Task: a raised blue panel for the outer side of a toy robot's white right thigh. It gives the leg some muscle and carries no working load, but it gets handled and mustn't be prised off. The thigh is still an open half shell when the panel goes on, so its inside can be reached.

Datum: the upper of two 2.4 mm holes in the thigh.
- The lower hole is 16.5 mm below it and 1 mm further ahead.
- The thigh's parting plane is the depth datum. The skin lies about 14.0 mm out at the upper hole and 14.6 mm at the lower. Flat pads inside, round both holes, are 11.6 mm out.
- The thigh's side runs from 15 mm ahead to 17 mm behind at the upper hole, and from 18 ahead to 13 behind 27 mm lower.
- The knee disc's recess begins 37 mm below.

Volume: 200,000 a year.

With the inside of the thigh open, two pegs can pass through the holes and be melted over. That holds for good and costs no screw. It calls for a thermoplastic that stakes and paints well, so the panel is ABS, injection moulded and sprayed blue beforehand.

The pegs are 2.2 mm thick in the 2.4 mm holes. Each ends in a head 3.6 mm wide and 0.8 mm high on its pad. Two pegs also stop the panel turning.

The outline is about 34 mm high and 26 mm wide, narrow at the hip and broad above the knee. It stays on the thigh's side and ends about 12 mm above the knee's recess. The face is a long barrel. It stands about 3.4 mm proud at the lower peg, and about 6 mm at the lower rear corner, where the thigh's skin curves away beneath it.

A solid panel of that height would sink, so it is cored to a wall of about 1.3 mm. The rim follows the thigh's skin with a gap of 0.06 mm, too small for a fingernail.

The model, in build123d:

```python
"""Right thigh trim. The thigh's parting plane is x = 0, and the upper hole is at y = 0, z = 142.5; -x points outward, -y ahead and +z up.
It is drawn as the left trim, which faces +x, and mirrored at the end."""

import math
from bisect import bisect
from functools import cache
from itertools import accumulate
from build123d import *

OUTER = 1
DRAFT = 2
PIN_DRAFT = 0.6
PEG_R = 1.1
STAKE_R = 1.8
STAKE_HIGH = 0.8
THIGH_ROWS = ((97, -20, 11, 14.5, 15, 3.5), (100, -20.5, 11.5, 15, 15.5, 3.5), (115, -18, 13, 14, 15, 3.2), (129, -17, 15, 13, 14.5, 3), (142, -15, 17, 11.5, 14, 2.7),
              (149, -11.5, 16.5, 10, 12, 2.5), (154, -6.5, 14, 7.5, 9, 2.3), (156.5, -1.5, 11.5, 4.5, 5.5, 2.2), (157.5, 2, 9, 2.5, 2.5, 2.2))
THIGH_TRIM = ((-13.5, 116.5, 2.2), (-1, 121, 6), (11.5, 116.5, 2.2), (12.5, 123, 2.5), (6.5, 129, 6), (9, 143, 8), (6, 152, 4), (-3, 152, 4), (-8.5, 141, 8), (-7.5, 129, 6), (-14.5, 123, 2.5))
THIGH_PEGS, THIGH_PAD = ((0, 142.5), (-1, 126)), 11.6
AXES = {"X": (Vector(1, 0, 0), Vector(0, 1, 0), Vector(0, 0, 1)), "Y": (Vector(0, 1, 0), Vector(1, 0, 0), Vector(0, 0, 1)),
        "Z": (Vector(0, 0, 1), Vector(1, 0, 0), Vector(0, 1, 0)), "cap": (Vector(0, 1, 0), Vector(0, 0, 1), Vector(1, 0, 0))}


def tan(degrees):
    return math.tan(math.radians(degrees))


def spot(pull, at, high):
    """The point at that height on the line along the pull through at."""
    w, u, v = AXES[pull]
    return w * high + u * at[0] + v * at[1]


def contour(pull, corners, high, inset=0):
    """A closed outline through corners (u, v) or (u, v, radius), moved inward by inset."""
    points = [Vector(*c[:2]) for c in corners]
    hand = math.copysign(1, sum(a.cross(b).Z for a, b in zip(points, points[1:] + points[:1])))
    runs = []
    for k, corner in enumerate(corners):
        a, b = (points[k] - points[k - 1]).normalized(), (points[(k + 1) % len(points)] - points[k]).normalized()
        turn = math.atan2(a.cross(b).Z, a.dot(b))
        into = Vector(-a.Y - b.Y, a.X + b.X).normalized()
        at = points[k] + into * (hand * inset / math.cos(turn / 2))
        if len(corner) > 2 and corner[2]:
            radius = max(corner[2] - inset * hand * math.copysign(1, turn), 0.15)
            lead, rise = radius * abs(math.tan(turn / 2)), radius * (1 / math.cos(turn / 2) - 1)
            runs.append([at - a * lead, at + into * math.copysign(rise, turn), at + b * lead])
        else:
            runs.append([at])
    runs = [[spot(pull, (p.X, p.Y), high) for p in run] for run in runs]
    edges = []
    for run, following in zip(runs, runs[1:] + runs[:1]):
        edges += [Edge.make_three_point_arc(*run)] if len(run) > 1 else []
        edges.append(Edge.make_line(run[-1], following[0]))
    return Wire(edges)


def slab(pull, corners, start, end, side=1, draft=PIN_DRAFT, inset=0):
    """A drafted extrusion. The outline holds at start and shrinks toward end; a negative draft lets it grow."""
    first = contour(pull, corners, side * start, inset)
    if not draft:
        return Solid.extrude(Face(first), AXES[pull][0] * side * (end - start))
    return Solid.make_loft([first, contour(pull, corners, side * end, inset + abs(end - start) * tan(draft))], ruled=True)


def turned(pull, at, profile, side=1):
    """A revolve of a closed profile of (radius, height) about the line along the pull through at."""
    w, u, v = AXES[pull]
    outline = Wire.make_polygon([spot(pull, at, side * high) + (u * 0.6 + v * 0.8) * radius for radius, high in profile])
    return Solid.revolve(Face(outline), 360, Axis(spot(pull, at, 0), w))


def ellipsoid(centre, poles, back, along, deep, wide):
    """A ball with three half axes: along its poles, toward its back, and across both."""
    ball = Solid.make_sphere(1).transform_geometry(Matrix([[deep, 0, 0, 0], [0, wide, 0, 0], [0, 0, along, 0], [0, 0, 0, 1]]))
    return Plane(centre, x_dir=back, z_dir=poles) * ball


def between(rows, count):
    """Rows at even steps, on curves through the given ones that never overshoot them."""
    steps = [math.hypot(b[0] - a[0], max(abs(v - u) for u, v in zip(a[1:5], b[1:5]))) for a, b in zip(rows, rows[1:])]
    rates = [[(v - u) / h for u, v in zip(a, b)] for a, b, h in zip(rows, rows[1:], steps)]
    slopes = [rates[0], *([2 * p * q / (p + q) if p * q > 0 else 0 for p, q in zip(a, b)] for a, b in zip(rates, rates[1:])), rates[-1]]
    marks, out = [0, *accumulate(steps)], []
    for i in range(count):
        s = marks[-1] * i / (count - 1)
        k = min(bisect(marks, s), len(steps)) - 1
        t, h = (s - marks[k]) / steps[k], steps[k]
        out.append([(1 + 2 * t) * (1 - t) ** 2 * a + t * (1 - t) ** 2 * h * p + t * t * (3 - 2 * t) * b + t * t * (t - 1) * h * q
                    for a, b, p, q in zip(rows[k], rows[k + 1], slopes[k], slopes[k + 1])])
    return out


def arch(row, side, lean, past, pull):
    """One half section of a skin: a drafted superellipse that reaches past the seam."""
    along, near, far, *depths, near_n, far_n, waist, taper = row
    depth, mid, half = depths[side > 0], (near + far) / 2, (far - near) / 2
    slope, curve = min(tan(DRAFT), 0.3 * half / depth), [(-1, -past)]
    for k in range(201):
        c, s, n = -math.cos(k * math.pi / 200), math.sin(k * math.pi / 200), near_n if k < 100 else far_n
        u, w = (v / (abs(c) ** n + abs(s) ** n) ** (1 / n) for v in (c, s))
        curve.append((u, w * depth * (1 + taper * u - waist * math.exp(-(2.6 * (u - 0.2)) ** 2))))
    curve.append((1, -past))
    fine = [spot(pull, (mid + u * (half - slope * w), along + lean * w), side * w) for u, w in curve]
    run = [0, *accumulate((b - a).length for a, b in zip(fine, fine[1:]))]
    spots = [(bisect(run, s := run[-1] * k / 14) - 1, s) for k in range(1, 14)]
    points = [fine[0], *(fine[i] + (fine[i + 1] - fine[i]) * ((s - run[i]) / (run[i + 1] - run[i])) for i, s in spots), fine[-1]]
    ways = [(b - a).normalized() * (run[-1] / 14) for a, b in (fine[:2], fine[-2:])]
    return Wire([Edge.make_spline(points, ways, parameters=list(range(15)), scale=False), Edge.make_line(fine[-1], fine[0])])


@cache
def skin(rows, side, inset=0, pull="X", count=18, open_start=0):
    """The half of a lofted body on one side of its seam; with inset, the smaller body that lies so far inside it."""
    rows = [(*row, *(row[5], 0, 0)[len(row) - 6:]) for row in rows]
    first, last = rows[0][0], rows[-1][0]
    if inset:
        dense, low, top = between(rows, 240), first + inset * (not open_start), last - inset
        rows = []
        for z in (low, *(r[0] for r in dense[::3] if low + 0.05 < r[0] < top - 0.05), top):
            near = [(r, math.sqrt(max(inset ** 2 - (r[0] - z) ** 2, 0))) for r in dense if abs(r[0] - z) <= inset + 0.001]
            own = min(dense, key=lambda r: abs(r[0] - z))
            rows.append((z, max(r[1] + d for r, d in near), *(min(r[i] - d for r, d in near) for i in (2, 3, 4)), *own[5:]))
        rows = [(first - open_start, *rows[0][1:])] * bool(open_start) + rows
    return Solid.make_loft([arch(r, side, tan(1.5) * (1 - 2 * (r[0] - first) / (last - first)), 1 + inset / 2, pull) for r in between(rows, count)])


def shell(outside, hollow):
    """A moulding: its outer body less its hollow."""
    with BuildPart() as part:
        add(outside)
        add(hollow, mode=Mode.SUBTRACT)
    return part.part


def staked_pegs(places, pad, root, blank, radius=PEG_R, head_radius=STAKE_R, pull="X"):
    """Pegs through a shell's wall, with their heads melted down on its pads, or as moulded."""
    tail = STAKE_HIGH * (head_radius / radius) ** 2
    head = [(0, pad - tail), (radius, pad - tail)] if blank else [(0, pad - STAKE_HIGH), (head_radius, pad - STAKE_HIGH), (head_radius, pad), (radius, pad)]
    return [turned(pull, at, [*head, (radius, root), (0, root)]) for at in places]


def trim_crown(inset):
    """The thigh trim's face: a long barrel that falls away toward the hip."""
    return ellipsoid((-22, 0, 127), (0, 0, 1), (-1, 0, 0), 47 - inset, 40 - inset, 42 - inset)


@cache
def thigh_trim_outside():
    return slab("X", THIGH_TRIM, 7, 20, draft=3) & trim_crown(0)


@cache
def thigh_trim_hollow():
    with BuildPart() as part:
        add(slab("X", THIGH_TRIM, 6, 20, draft=3, inset=1.25) & trim_crown(1.3))
        add(Pos(0.06, 0, 0) * skin(THIGH_ROWS, OUTER))
    return part.part


@cache
def make_left_thigh_trim(blank=False):
    with BuildPart() as part:
        add(shell(thigh_trim_outside(), thigh_trim_hollow()))
        add([p & trim_crown(0.6) for p in staked_pegs(THIGH_PEGS, THIGH_PAD, 19, blank)])
    return part.part


blank = False
piece = make_left_thigh_trim(blank)

with BuildPart() as part:
    add(piece)
    mirror(about=Plane.YZ, mode=Mode.REPLACE)

result = part.part
```
